The side of a tracked pool robot needs a cover between its sealed hull and its running gear. y counts outward from the robot's middle, z from the floor, x from mid length; mm.

- Hull wall at y 114, beside each wheel from x 81 to 189 (and -81 to -189), with upright corners of radius 10; posts with pilots for 4.2 screws end at y 128.5, at x ±80, z 68 and 122.
- Wheels, 150 across, at x ±135, z 95. Their inner drums, 98 across, reach in to y 115.5; the rest starts at y 134.
- The track runs round both wheels from y 133 to 184. Inside its loop, z 23 to 167 is free.
- A lower tray meets the panel at z 52; round the wheels' axes it has arches of radius 52.5. A bonnet, 390 x 251 with corners of 20, stands inside its upper edge from z 161.5.
- The body ends at x ±214. Bonnet clips at each end reach out to y 109; the panel closes the corner beside them.
- Pumps draw on the space behind the panel: hardly any water may enter round the wheels.
- A foam float needs as much room as possible.
- Sun, chlorine, salt.
- 3,000 a year, for both sides.

Sun and chlorine suggest ASA, and the shape suggests one moulding that pulls straight outward. Walls are 2.5.

Behind the wheels the panel is a flat wall at y 131. Between them it swells into a pod that fills the free room inside the track: out to y 184, up to z 164, and 3 clear of the wheels. The pod is hollow from behind and holds the float.

Each wheel's drum passes through an opening of radius 50. A sleeve 2.3 thick runs from its edge to the hull and follows the hull's corners with a gap of 0.2. Without it the pumps would draw unfiltered water through the opening.

The upper edge is cut back to leave a seam of 0.5 round the bonnet. Four 5 mm holes take the screws. The panel is the same fore and aft, so turned by 180° it fits the other side.

CAD program (CadQuery, mm):

```python
"""Side panel. The left one: the wall behind the wheels, and the pod between them."""

import math
import cadquery as cq

WHEELBASE = 270
AXLE_Z = 95
AXLE_X = WHEELBASE / 2
PANEL = 2.5
SEAM = 0.5
BODY_X = 214
BODY_Y = 131
SPLIT_Z = 52
SHOULDER_R, SHOULDER_Z, LEDGE_Z, CORNER_R = 36, 140, 188, 6
ARCH_R, SLEEVE_T, SLEEVE_GAP = 50, 2.3, 0.2  # round each wheel's hub a sleeve reaches to the hull, or water would enter here and miss the filters
POD_X = 87
POD_Y = 184
POD_TOP = 164
POD_R = 78
RIM_Z = 161.5
STEP = (195, 125.5, 20, RIM_Z, 1, 213, 1100, 4)
CLIP_Y = 86
CHANNEL_W = 47
PANEL_SCREWS = [(x * 80, AXLE_Z + z * 27) for x in (1, -1) for z in (1, -1)]
CLEAR = 4.5
HULL_X = 189
HULL_Y = 114
RECESS_X = 81
HULL_BOTTOM = 24
HULL_RIM = 153


def facing_y(y):
    """Seen from the left: its own x is -x, its own y is z."""
    return cq.Plane(origin=(0, y, 0), xDir=(-1, 0, 0), normal=(0, 1, 0))


def side_outline(plane, inset):
    """The body from the side: upright ends, round shoulders and an arched ledge."""
    centre = BODY_X - SHOULDER_R
    rise = LEDGE_Z - SHOULDER_Z - SHOULDER_R
    turn = 2 * math.atan(rise / centre)
    r = SHOULDER_R - inset
    meet = (centre + r * math.sin(turn), SHOULDER_Z + r * math.cos(turn))
    return (
        cq.Workplane(plane)
        .moveTo(-centre - r, 20)
        .lineTo(centre + r, 20)
        .lineTo(centre + r, SHOULDER_Z)
        .tangentArcPoint(meet, relative=False)
        .threePointArc((0, LEDGE_Z - inset), (-meet[0], meet[1]))
        .tangentArcPoint((-centre - r, SHOULDER_Z), relative=False)
        .close()
        .val()
    )


def pod_outline(plane, inset, bottom=20):
    """The pod from the side, hollowed by a circle round each wheel."""
    x, top, r = POD_X - inset, POD_TOP - inset, POD_R + inset
    rise = math.sqrt(r**2 - (AXLE_X - x) ** 2)
    return (
        cq.Workplane(plane)
        .moveTo(-x, bottom)
        .lineTo(x, bottom)
        .lineTo(x, AXLE_Z - rise)
        .threePointArc((AXLE_X - r, AXLE_Z), (x, AXLE_Z + rise))
        .lineTo(x, top)
        .lineTo(-x, top)
        .lineTo(-x, AXLE_Z + rise)
        .threePointArc((r - AXLE_X, AXLE_Z), (-x, AXLE_Z - rise))
        .close()
        .val()
    )


def tapered(outline, inset, start, end, taper):
    """An outline drawn out from y = start to y = end, its sides leaning in by taper degrees."""
    lean = (end - start) * math.tan(math.radians(taper))
    wires = [outline(facing_y(start), inset), outline(facing_y(end), inset + lean)]
    return cq.Workplane(obj=cq.Solid.makeLoft(wires))


def side_form(inset):
    wrap = CLIP_Y + CHANNEL_W / 2
    pod = tapered(pod_outline, inset, BODY_Y - 4, POD_Y - inset, 0.8)
    if not inset:
        pod = pod.faces(">Y").edges().chamfer(1)
    form = tapered(side_outline, inset, wrap, BODY_Y - inset, 1.2)
    rim = form.faces(">Y").edges("not <Z")
    form = rim.chamfer(0.65 * (CORNER_R - inset)) if inset else rim.fillet(CORNER_R)
    return form.union(pod)


def bonnet_opening():
    return (
        cq.Workplane("XY", origin=(0, 0, RIM_Z - 2))
        .rect(2 * (STEP[0] + SEAM), 2 * (STEP[1] + SEAM))
        .extrude(50)
        .edges("|Z")
        .fillet(STEP[2] + SEAM)
    )


def chamber_plan(grow, corner=10):
    return (
        cq.Sketch()
        .rect(HULL_X - RECESS_X + 2 * grow, 2 * (HULL_Y + grow))
        .vertices()
        .fillet(corner + grow)
    )


def hull_chamber(grow):
    """The hull's chamber between a pair of wheels; it narrows downwards."""
    height = HULL_RIM - HULL_BOTTOM + grow
    lean = height * math.tan(math.radians(0.6))
    return (
        cq.Workplane("XY", origin=((HULL_X + RECESS_X) / 2, 0, HULL_RIM - height))
        .placeSketch(
            chamber_plan(grow - lean),
            chamber_plan(grow).moved(cq.Location((0, 0, height))),
        )
        .loft()
    )


def hub_sleeves():
    """From the left panel to the hull, whose corners their ends follow."""
    length = BODY_Y - HULL_Y + 10
    return (
        cq.Workplane("XY", origin=(AXLE_X, BODY_Y, AXLE_Z))
        .moveTo(ARCH_R, 0)
        .lineTo(ARCH_R + SLEEVE_T, 0)
        .lineTo(ARCH_R + SLEEVE_T, -PANEL)
        .lineTo(ARCH_R + SLEEVE_T - 0.3, -length)
        .lineTo(ARCH_R + 0.3, -length)
        .lineTo(ARCH_R, -PANEL)
        .close()
        .revolve(360, (0, 0), (0, 1))
        .cut(hull_chamber(SLEEVE_GAP))
        .mirror("YZ", union=True)
    )


below_split = cq.Workplane("XY", origin=(0, 0, SPLIT_Z)).rect(1000, 1000).extrude(-100)
holes = (
    cq.Workplane(facing_y(BODY_Y))
    .pushPoints([(AXLE_X, AXLE_Z), (-AXLE_X, AXLE_Z)])
    .circle(ARCH_R)
    .pushPoints(PANEL_SCREWS)
    .circle(CLEAR / 2 + 0.25)
    .extrude(-2 * PANEL)
)

panel = (
    side_form(0)
    .cut(side_form(PANEL))
    .cut(below_split)
    .cut(bonnet_opening())
    .cut(holes)
    .union(hub_sleeves())
)

result = panel
```
